The arm of a hand-swung floor jib turns on this hollow shaft, in bearings sunk into the column. Heights are in mm from the column's top.

- Two taper roller bearings 32922 (110 x 150 x 25), back to back, outer ends at -14 and -234. An 18 mm lock nut M100 x 2 sets them from below.
- A seal for a 120 mm shaft, from -12 to 0.
- The arm's head: two 12 mm S355 plates, 82 apart, meeting the shaft from 12 to 163.
- A fixed post inside, 66 across, and 65 above height 60. A bush 65 x 70 x 30 guides it from 124.
- A brake opposite the arm at 87: a 25.3 mm shoe reaches the post, under a plate 76 x 30 with two M6 screws 54 apart, one above the other.
- A cap on top, with four M4 screws on a 79 circle.

The load tilts the shaft with 10.5 kN m. We need 200 a year.

The head's plates are S355 and carry the arm's moment into the shaft, so I weld them on and turn the shaft from S355 too. Journal, shoulder, seal land and bush seat are finished after welding, which would pull them out of true.

The fixed post sets the bore: 68 mm leaves 1 mm all round. The 110 mm journal then has a section modulus of 112 cm³ and works at 10.5 kN m / 112 cm³ = 94 MPa. A 1.5 mm radius eases the corner at the upper bearing's shoulder. The journal is 0.03 under size, so that the cones slide on and the nut can set them.

Above the shoulder the shaft is 120 across, for the seal and the plates. It ends at 169, 6 mm above the weld. The brake gets a flat 58 mm from the axis and a 25.5 mm hole for its shoe. The bore opens to 70 at the top for the bush.

The part in build123d (millimetres):

```python
"""Spindle. Turns with the head, whose plates are welded to it."""

from build123d import *

PITCH = {3: 0.5, 4: 0.7, 5: 0.8, 6: 1, 8: 1.25, 10: 1.5, 12: 1.75, 16: 2, 20: 2.5}
CORE = {3: 2.5, 4: 3.3, 5: 4.2, 6: 5, 8: 6.8, 10: 8.5, 12: 10.2, 16: 14}
HUB_D = 120
SLEW_D = 110
SLEW_T = 25
SLEW_SEATS = (-209, -39)
SLEW_R = SLEW_D / 2 - 0.015
SMALL_THREAD = 12
NUT_D = 100
NUT_H = 18
NUT_Z = SLEW_SEATS[0] - SLEW_T
SHOULDER_Z = SLEW_SEATS[1] + SLEW_T
SPINDLE_LOW, SPINDLE_TOP, SPINDLE_BORE, SLEW_BRAKE_Z = NUT_Z - NUT_H - 4, 169, 68, 87
STEM_BUSH, STEM_BUSH_Z = (70, 30), 124  # ISO 3547 bush 65 x 70 x 30
SPINDLE_OUT = [(NUT_D / 2 - 1.5, SPINDLE_LOW), (NUT_D / 2, SPINDLE_LOW + 1.5), (NUT_D / 2, NUT_Z), (NUT_D / 2 - 1.5, NUT_Z), (NUT_D / 2 - 1.5, NUT_Z + 4), (SLEW_R - 1, NUT_Z + 4), (SLEW_R, NUT_Z + 6),
               (SLEW_R, SHOULDER_Z, 1.5), (HUB_D / 2 - 1, SHOULDER_Z), (HUB_D / 2, SHOULDER_Z + 2), (HUB_D / 2, SPINDLE_TOP - 1), (HUB_D / 2 - 1, SPINDLE_TOP)]
SPINDLE_IN = [(SPINDLE_BORE / 2, SPINDLE_LOW), (SPINDLE_BORE / 2, STEM_BUSH_Z), (STEM_BUSH[0] / 2, STEM_BUSH_Z), (STEM_BUSH[0] / 2, SPINDLE_TOP - 1), (STEM_BUSH[0] / 2 + 1, SPINDLE_TOP)]
LID_SCREW_R = 39.5
BRAKE_FLAT = 58
BRAKE_L = 76
BRAKE_SCREW = 27
SHOE_HOLE = 25.5
SHOE_FRONT = 29.5
UP = (Align.CENTER, Align.CENTER, Align.MIN)
DOWN = (Align.CENTER, Align.CENTER, Align.MAX)
CUT = Mode.SUBTRACT


def half_section(outside, inside=()):
    """Half of a turned piece: both lists are (radius, z), from below; a third size rounds that corner."""
    corners = [*outside, *reversed(inside or [(0, outside[0][1]), (0, outside[-1][1])])]
    with BuildSketch(Plane.XZ) as s:
        Polygon(*[c[:2] for c in corners], align=None)
        for r, z, radius in (c for c in corners if len(c) == 3):
            fillet(s.vertices().sort_by_distance((r, z, 0))[0], radius)
    return s.sketch


def drill_depth(m, thread):
    return thread + 3 * PITCH[m]


def drilled(d, depth):
    """A drilled hole with its point, down from z = 0."""
    with BuildPart() as p:
        revolve(half_section([(0.01, -depth - 0.3 * d), (d / 2, -depth), (d / 2, 0)]), Axis.Z)
    return p.part


def tapped(m, thread):
    """A blind metric thread, drilled three pitches deeper."""
    with BuildPart() as p:
        add(drilled(CORE[m], drill_depth(m, thread)))
        Cylinder(m / 2, thread, align=DOWN)
    return p.part


def brake_at(z):
    return Pos(0, 0, z) * Rot(0, -90, 0)


def brake_seat():
    """The flat and the holes that the brake takes out of the spindle."""
    with BuildPart() as p:
        with Locations((0, 0, BRAKE_FLAT)):
            Box(BRAKE_L + 2, HUB_D, 10, align=UP)
            Cylinder(SHOE_HOLE / 2, BRAKE_FLAT - SHOE_FRONT, align=DOWN)
            with GridLocations(2 * BRAKE_SCREW, 0, 2, 1):
                add(tapped(6, SMALL_THREAD))
    return p.part


with BuildPart() as p:
    revolve(half_section(SPINDLE_OUT, SPINDLE_IN), Axis.Z)
    with Locations(brake_at(SLEW_BRAKE_Z)):
        add(brake_seat(), mode=CUT)
    with Locations((0, 0, SPINDLE_TOP)), PolarLocations(LID_SCREW_R, 4, 45):
        add(tapped(4, SMALL_THREAD), mode=CUT)

result = p.part
```
